A small dovetail slide needs a strip that takes up its play. Both halves of the slide are hard-anodised aluminium.

With the datum on the lead screw's axis (z along it), the strip's space lies between x 2 and x 8. One side is the slider's 60° flank, which runs from y 11.5 at x 2 to y 8.04 at x 8. The other is a parallel flank 3.5 mm further out in y. End plates limit the strip at z −69 and z 19.

Four M3 set screws push along −y at x 5, z −58, −36, −14 and 8. The strip must travel with the half that holds these screws, while the slider moves 60 mm past it.

It bears up to 200 N, with grease and some grinding dust. We need 300 a year.

Brass slides well on hard anodising and wears before it does, so the cheap strip is the piece that gets replaced.

The section is a parallelogram that follows both flanks. It is 3.4 mm across in a 3.5 mm space, which leaves the screws room to adjust. In x it runs from 2.1 to 7.8, clear of the groove's floor and of the slider's face. It is 87 mm long, with 0.5 mm free at each end plate.

The screws meet a face that lies 30° off square to them. On the bare slope they would push the strip sideways and dig in. Each therefore gets a flat, round seat of 3.2 mm, about 1 mm deep in its middle, with 2.4 mm of brass left under it. The seats also keep the strip from being dragged along by the slider.

The strip is bevelled from brass bar, and the four seats are cut square to the screws.

The part in CadQuery (millimetres):

```python
"""Slide gib."""

from math import radians, tan
import cadquery as cq

SLIDE_X = (-11, 8)
SLIDE_Z = (-69, 19)
DOVETAIL_FLOOR = 2
DOVETAIL_WIDTH = 23
DOVETAIL_ANGLE = 60
SLIDE_GIB, SLIDE_GIB_SEAT, SLIDE_GIB_SCREWS = 3.5, 12.2, [(5, SLIDE_Z[0] + 11 + 22 * k) for k in range(4)]


def dovetail_half(x):
    return DOVETAIL_WIDTH / 2 - (x - DOVETAIL_FLOOR) / tan(radians(DOVETAIL_ANGLE))


def slide_gib_section():
    span = (DOVETAIL_FLOOR + 0.1, SLIDE_X[1] - 0.2)
    return [(x, dovetail_half(x)) for x in span] + [(x, dovetail_half(x) + SLIDE_GIB - 0.1) for x in span[::-1]]


screw_seats = (
    cq.Workplane("XZ", origin=(0, SLIDE_GIB_SEAT, 0))
    .pushPoints(SLIDE_GIB_SCREWS)
    .circle(3.2 / 2)
    .extrude(-SLIDE_GIB)
)

result = (
    cq.Workplane("XY", origin=(0, 0, SLIDE_Z[0] + 0.5))
    .polyline(slide_gib_section())
    .close()
    .extrude(SLIDE_Z[1] - SLIDE_Z[0] - 1)
    .cut(screw_seats)
)
```
